The lid of a control box on a site machine, which is also its operating panel. Datum: the middle of the box, with the lid upright.
- The box is 285 mm wide and 312 mm high. A flat rim 24 mm wide surrounds its opening and has six M4 nuts, at 128 mm to either side and at heights of -138, 0 and 138 mm.
- A closed-cell foam gasket, 3 mm thick and squeezed to 2 mm, lies between rim and lid.
- It carries nine devices with 22 mm necks for standard panel holes: three key switches and two lamps with 30 mm heads, two vacuum switches of 46 mm and two gauges of 44 mm. Each reaches 38 mm inward and is held by a 30 mm ring nut.
- Units in the box fill its lower part up to 65 mm below the middle.
- Showers and dust. 200 a year.

The units inside decide the layout: no device can sit in the lower part, so all nine go above it, in rows at 95, 25 and -35 mm. The lowest ring nuts then end at -50 mm, 15 mm above the units. The columns are at -60, 20 and 95 mm. Each gauge is directly under its vacuum switch, 60 mm below, which leaves 15 mm between their heads.

The holes are 22.5 mm, the standard panel size. The lid is flat, 2 mm DC01 sheet, and covers the box's full 285 × 312 mm, so it backs the gasket over the whole rim. Six 4.5 mm holes match the nuts, and two more are in the middle of the top and bottom edges. Folded edges would add stiffness, but a flat plate leaves the laser finished and needs only paint. The corners have a radius of 4 mm.

With the corner screws alone, the lid wouldn't seal reliably along its top and bottom, where they are 256 mm apart. Soft foam at about 0.03 MPa pushes with 0.7 N/mm on each of these edges; at full force that would bow the 2 mm sheet by 1.8 mm, against a squeeze of only 1 mm, so little or none would be left in the middle and showers could get in. So the lid has a screw in the middle of each of these edges, at heights of -142 and 142 mm. That halves the span and cuts the bow to about a sixteenth, 0.1 mm. The box's designer is asked for two more M4 nuts in the rim to match, and the gasket's designer for two more 4.5 mm holes. In line with the corner screws, at 138 mm, these nuts would be only 6 mm from the edge of the opening, and a pressed-in M4 nut needs about 7 mm; at 142 mm it has 10 mm.

The part in build123d (millimetres):

```python
"""Left lid, lying on its outer face, with the middle of the box at x = y = 0: y is up, and x runs to the left as one faces the panel."""

from build123d import *

CLEAR = {3: 3.4, 4: 4.5, 5: 5.5, 6: 6.6, 8: 9, 10: 11, 12: 13.5}  # ISO 273 medium
PANEL_HOLE = 22.5
BOX_D = 285
BOX_H = 312
BOX_T = 2
LID_SCREWS = [*[(y, z) for y in (-128, 128) for z in (-138, 0, 138)], (0, -142), (0, 142)]  # the last two stop the bow of the top and bottom edges; their nuts need room beside the opening
LID_DEVICES = {"control key": (-60, 95), "alarm": (20, 95), "lamp": (95, 95), "switch 1": (-60, 25), "switch 2": (20, 25), "vacuum key": (95, 25),
               "gauge 1": (-60, -35), "gauge 2": (20, -35), "lowering key": (95, -35)}


def outline(*corners):
    """A polygon; a third number rounds that corner."""
    with BuildSketch() as sketch:
        Polygon(*[c[:2] for c in corners], align=None)
        for x, y, *r in corners:
            if r:
                fillet(sketch.vertices().sort_by_distance((x, y, 0))[0], r[0])
    return sketch.sketch


def holes(d, *points):
    with Locations(*points):
        Hole(d / 2)


def block(size, at=(0, 0, 0), r=0, mode=Mode.ADD):
    """A box that stands on the point at, its upright edges rounded."""
    w, d = size[0] / 2, size[1] / 2
    extrude(Pos(*at) * outline(*[(x, y, r)[: 3 if r else 2] for x, y in ((-w, -d), (w, -d), (w, d), (-w, d))]), size[2], mode=mode)


d = PANEL_HOLE
points = LID_DEVICES.values()

with BuildPart() as lid:
    block((BOX_D, BOX_H, BOX_T), r=4)
    holes(CLEAR[4], *LID_SCREWS)
    holes(d, *points)

result = lid.part
```
